- What it does: lets finger and thumb turn the adjusting screw of a violin fine tuner.
- Screw: bronze, with a spigot 2.02 mm across and 2.0 mm long standing on a 3.0 mm hub. The hub's upper face is the datum, and the knob seats on it.
- Below: a clamp nut comes within 0.4 mm of the datum, so nothing may hang lower than the hub's face.
- Beside: other tuners limit the width to 9 mm.
- Torque: up to 30 N mm, without slipping on the spigot.
- Mass: 0.5 g at most.
- Handled daily with sweaty fingers.
- Shop: smallest end mill 1.5 mm; 4,000 a year.

At 8 mm across, the knob needs 30 / 4 = 7.5 N at the rim for the full torque and still fits between its neighbours. Its 28 straight grooves give grip; they are 0.12 mm deep and cut with the 1.5 mm end mill.

Titanium grade 2 resists sweat and is light, but a solid knob would still weigh about 0.6 g. A ring groove underneath, 1.5 mm wide and 1.8 mm deep, saves 0.19 g and brings it to about 0.4 g. It leaves a central boss 3.4 mm across, which covers the hub.

The seat is reamed to 2.00 mm for a 0.02 mm press fit. At 2.6 mm deep it leaves room past the spigot's end, so the knob seats on the hub. A chamfer at its mouth guides the spigot in.

Underside, seat and grooves are milled on the end of a slug, and the low dome is turned last.

The part in FreeCAD (millimetres):

```python
"""Knob."""

import FreeCAD as App
import Part
from FreeCAD import Vector

HEAD_D, HEAD_H, DOME = 8.0, 2.8, 0.3
HEAD_FLUTES = 28
RIM_CHAMFER = 0.15
FLUTE_R, FLUTE_DEPTH = 0.75, 0.12  # straight knurl, cut with the smallest end mill
SEAT_D, SEAT_L, SEAT_CHAMFER = 2.0, 2.6, 0.1  # reamed
RECESS_D, RECESS_W, RECESS_H = 6.4, 1.5, 1.8  # a ring groove underneath saves the weight that the bronze adds
DOME_R = ((HEAD_D / 2 - RIM_CHAMFER) ** 2 + DOME**2) / (2 * DOME)


def flutes(d, count):
    """The straight grooves round a rim."""
    flute = Part.makeCylinder(FLUTE_R, HEAD_H, Vector(d / 2 - FLUTE_DEPTH + FLUTE_R, 0, 0))
    return [flute.rotated(Vector(0, 0, 0), Vector(0, 0, 1), i * 360 / count) for i in range(count)]


rim = HEAD_D / 2 - RIM_CHAMFER
dome_mid = Vector(rim / 2, 0, HEAD_H + DOME - DOME_R + (DOME_R**2 - (rim / 2) ** 2) ** 0.5)

outline = Part.makePolygon([
    Vector(0, 0, HEAD_H + DOME),
    Vector(0, 0, SEAT_L),
    Vector(SEAT_D / 2, 0, SEAT_L),
    Vector(SEAT_D / 2, 0, SEAT_CHAMFER),
    Vector(SEAT_D / 2 + SEAT_CHAMFER, 0, 0),
    Vector(RECESS_D / 2 - RECESS_W, 0, 0),
    Vector(RECESS_D / 2 - RECESS_W, 0, RECESS_H),
    Vector(RECESS_D / 2, 0, RECESS_H),
    Vector(RECESS_D / 2, 0, 0),
    Vector(rim, 0, 0),
    Vector(HEAD_D / 2, 0, RIM_CHAMFER),
    Vector(HEAD_D / 2, 0, HEAD_H - RIM_CHAMFER),
    Vector(rim, 0, HEAD_H),
])
dome = Part.Arc(Vector(rim, 0, HEAD_H), dome_mid, Vector(0, 0, HEAD_H + DOME)).toShape()
profile = Part.Face(Part.Wire(outline.Edges + [dome]))
knob = profile.revolve(Vector(0, 0, 0), Vector(0, 0, 1), 360)

result = knob.cut(flutes(HEAD_D, HEAD_FLUTES))
Part.show(result)
```
